Front and back of a robot's torso are closed by the same removable cover, 40 a year in all. A display hangs in front of each.

Heights are from the shoulder axis, widths from the middle.
- The torso's outer faces run from ±78 at -204, out at 45 degrees to ±202 at -80, straight up to +48, then in along the roof to ±75 at +87.
- Sides and roof end in flanges bent from 2 mm sheet, with 4 mm outside radii. The cover lies on them. The roof has them only on its slopes, from ±79 to ±176; everywhere else its edge ends 4 mm short of the cover.
- M3 nuts in the flanges: (±95, +66), (±157, +47), (±187, 0) and (±103, -158).
- The display's back is 10 mm in front of the flanges.
- The cover carries no load beyond handling, and its rim can be seen and touched from the side.

Nothing loads this cover, so it is one flat sheet, 1.5 mm aluminium 5052, laser-cut without a bend. With a 1.65 mm button head on top it stands 3.2 mm off the flanges, well inside the 10 mm to the display.

Its outline follows the torso's outer faces and does not stop short on the flanges. It measures 404 mm across and 291 high. Flush edges cover the rounded bends of sides and roof, which would otherwise show as a groove. Where the roof has no flange, the bare sheet would leave slots 4 mm wide, through which small things could drop into the robot: one 158 long across the level top, and one 27 long at the outer end of each slope. Foam strips, 4 wide and 5 thick, are therefore glued behind the edge after painting: one 155 long across the top and one 25 long at each outer end. The cover's screws squeeze them to 4 against the roof's edge, and no gap at their ends is longer than 2 mm.

The corners are rounded by 2 mm and the edges broken on a router, because hands reach the rim. Eight 3.4 mm holes match the nuts. They are symmetric about the middle, so one piece serves front and back. It is painted white all over.

CAD program (CadQuery, mm):

```python
"""Torso panel. x counts from the middle and y from the ground, so the shoulder axis is at y = 1056; the face on the flanges is z = 0."""

import math
import cadquery as cq

SHEET = 2
SKIN = 1.5
CLEAR = {2: 2.4, 2.5: 2.9, 3: 3.4, 4: 4.5, 5: 5.5, 6: 6.6, 8: 9}
WAIST_Z = 850
TORSO_X, TORSO_TOP, ROOF_FLAT, ROOF_FALL, ARMPIT_Z = 202, 1143, 75, 17, 976
TORSO_SCREW_IN = 13
SHOULDER_Z = 1056


def tan(degrees):
    return math.tan(math.radians(degrees))


def both(x, y):
    return [(-x, y), (x, y)]


def roof_z(x):
    return TORSO_TOP - max(x - ROOF_FLAT, 0) * tan(ROOF_FALL)


WAIST_X = TORSO_X - (ARMPIT_Z - WAIST_Z) + SHEET
EAVES_Z = roof_z(TORSO_X)
ROOF_SCREWS = [(x, roof_z(x) - TORSO_SCREW_IN - 2) for x in (ROOF_FLAT + 20, TORSO_X - 45)]
TORSO_SCREWS = [(TORSO_X - TORSO_SCREW_IN - 2, SHOULDER_Z), (WAIST_X + 25, WAIST_Z + 48)]
half = [(WAIST_X, WAIST_Z + SHEET), (TORSO_X, ARMPIT_Z), (TORSO_X, EAVES_Z), (ROOF_FLAT, TORSO_TOP)]
screws = ROOF_SCREWS + TORSO_SCREWS

# Foam strips, 4 wide and 5 thick, are glued behind the upper edge where the roof has no flange; they are not drawn here
panel = (
    cq.Workplane("XY")
    .polyline(half + [(-x, z) for x, z in half[::-1]])
    .close()
    .extrude(SKIN)
    .edges("|Z")
    .fillet(2)
    .faces(">Z")
    .workplane(origin=(0, 0, 0))
    .pushPoints([p for screw in screws for p in both(*screw)])
    .hole(CLEAR[3])
)

result = panel
```
